The last gear of a kit robot's gearbox turns the axle that carries the road wheel.

- Axle: 3 mm steel, with a knurl at the gear's place, crests below 3.05. It is also knurled under the road wheel, and in the left gearbox that knurl passes through this gear first. The axle is pushed in through the frame by the buyer, with no glue, screw or pin.
- Mating pinion: 14 teeth, module 0.5, 20°, shift +0.3, on a shaft 12.5 mm away. It lies 10.0 to 13.0 mm left of the motor's axis. Reduction 36 to 14.
- Right-hand neighbour on the axle: a loose gear that ends at 10.65 in a pinion 8.3 mm across and turns 6.6 times as fast as the axle.
- Left-hand neighbour: the frame's cheek, at 14.4.
- Torque on the axle: 20 mN m running, 79 stalled.
- Quantity: 40,000 a year.

It must hold 79 mN m on a 3 mm axle, about 53 N round the surface. A smooth press fit in plastic relaxes with time, so I rely on the knurl biting into a 2.92 bore. The bore is held to ±0.035, because the general moulding tolerance could let a loose one through. In the left gearbox the road wheel's knurl scores the bore on its way through, so the grip there is still to be tried at 79 mN m, on a gear that has had both knurls through it.

Grip needs length, and the cheek limits it. The gear runs from 10.7 to 14.35, so the bore is 3.65 long. The hub is 7 mm across, which puts 2 mm of acetal round the axle to resist splitting. A 0.3 lead-in at each end guides the axle in, and 3.05 is left to grip.

The 36 teeth are 2 mm wide and lie within the pinion's 3 mm. On the right face a ring 0.7 wide round the bore, of which the lead-in leaves 0.4 flat, takes the fast neighbour's thrust. Outside it a dish 0.6 deep keeps its teeth off the web and hides the moulding gate.

CAD program (build123d, mm):

```python
"""Output gear. z runs to the left from its right face, which lies 10.7 left of the motor's axis."""

from math import acos, cos, degrees, pi, radians, sin, tan
from build123d import *

FRAME_T = 0.6
CHEEK_W = 30
MODULE = 0.5
PRESSURE_ANGLE, SHIFT, BACKLASH = 20, 0.3, 0.08
WHEEL_TEETH = 36
GEAR_W = 2
CROWN_ROOT = 3.35
CROWN_DISC = 1.25
OUTPUT_HUB_D = 7
HUB_DRAFT = 0.5
GEAR_GAP = 0.05
WHEEL_GAP = 0.7
CHEEK_INSIDE = CHEEK_W / 2 - FRAME_T
LEFT_END = CHEEK_INSIDE - GEAR_GAP
FACE_AT = CROWN_ROOT  # each wheel's right face, leftward from the motor's axis
RED_AT, GREEN_AT, OUTPUT_AT = (FACE_AT + CROWN_DISC + WHEEL_GAP + k * (GEAR_W + WHEEL_GAP) for k in range(3))
THRUST_W, GEAR_DISH_R, GEAR_DISH = 0.7, 5, 0.6  # a ring bears on the next gear, and a dish clears its teeth and its gate
LEAD_IN = 0.3
AXLE_PRESS_BORE = 2.92


def polar(radius, angle):
    return radius * cos(radians(angle)), radius * sin(radians(angle))


def outline(points, plane=Plane.XZ):
    """A closed polygon; on the XZ plane its points are (radius, z) of something round."""
    with BuildSketch(plane) as section:
        with BuildLine():
            Polyline(points, close=True)
        make_face()
    return section.sketch


def half_tooth(teeth, shift, radius):
    """Half the angle that an involute tooth takes up at a radius, in degrees."""
    pressure = radians(PRESSURE_ANGLE)
    here = acos(min(MODULE * teeth / 2 * cos(pressure) / radius, 1))
    thickness = MODULE * (pi / 2 + 2 * shift * tan(pressure)) - BACKLASH / 2
    return degrees(thickness / (MODULE * teeth) + tan(pressure) - pressure - tan(here) + here)


def spur(teeth, shift, z=0):
    """Involute teeth with round roots. A wheel has a tooth on the x axis and a pinion a gap, so that they mesh as they stand."""
    pitch_r, step = MODULE * teeth / 2, 360 / teeth
    base, tip, root = pitch_r * cos(radians(PRESSURE_ANGLE)), pitch_r + MODULE * (1 + shift), pitch_r - MODULE * (1.25 - shift)
    flank = [(r, half_tooth(teeth, shift, r)) for r in (base, (2 * base + tip) / 3, tip)]
    with BuildSketch(Plane.XY.offset(z)) as gear:
        with BuildLine():
            for k in range(teeth):
                at = step * (k if teeth == WHEEL_TEETH else k + 0.5)
                rise, fall = ([polar(r, at + way * half) for r, half in flank] for way in (-1, 1))
                ThreePointArc(rise)
                Line(rise[-1], fall[-1])
                ThreePointArc(fall)
                ThreePointArc(fall[0], polar(root, at + step / 2), polar(base, at + step - flank[0][1]))
        make_face()
    return gear.sketch


def hub(d, root, end):
    """The section of a hub that tapers from its root to its end."""
    return outline([(0, root), (d / 2, root), (d / 2 - abs(end - root) * tan(radians(HUB_DRAFT)), end), (0, end)])


def bore(d, low, high, land=None):
    """The section of a bore with a lead-in at each end; one with a land, which this gear doesn't use, widens below it."""
    mouth = [(d / 2 + (high - land - low) * tan(radians(HUB_DRAFT)), low), (d / 2, high - land)] if land else [(d / 2 + LEAD_IN, low), (d / 2, low + LEAD_IN)]
    return outline([(0, low), *mouth, (d / 2, high - LEAD_IN), (d / 2 + LEAD_IN, high), (0, high)])


def dish(bore_d):
    inner = bore_d / 2 + THRUST_W
    return outline([(inner, 0), (GEAR_DISH_R, 0), (GEAR_DISH_R - GEAR_DISH, GEAR_DISH), (inner + GEAR_DISH / 4, GEAR_DISH)])


high = LEFT_END - OUTPUT_AT
with BuildPart() as gear:
    extrude(spur(WHEEL_TEETH, -SHIFT), GEAR_W)
    revolve(hub(OUTPUT_HUB_D, GEAR_W, high))
    revolve(dish(AXLE_PRESS_BORE), mode=Mode.SUBTRACT)
    revolve(bore(AXLE_PRESS_BORE, 0, high), mode=Mode.SUBTRACT)

result = gear.part
```
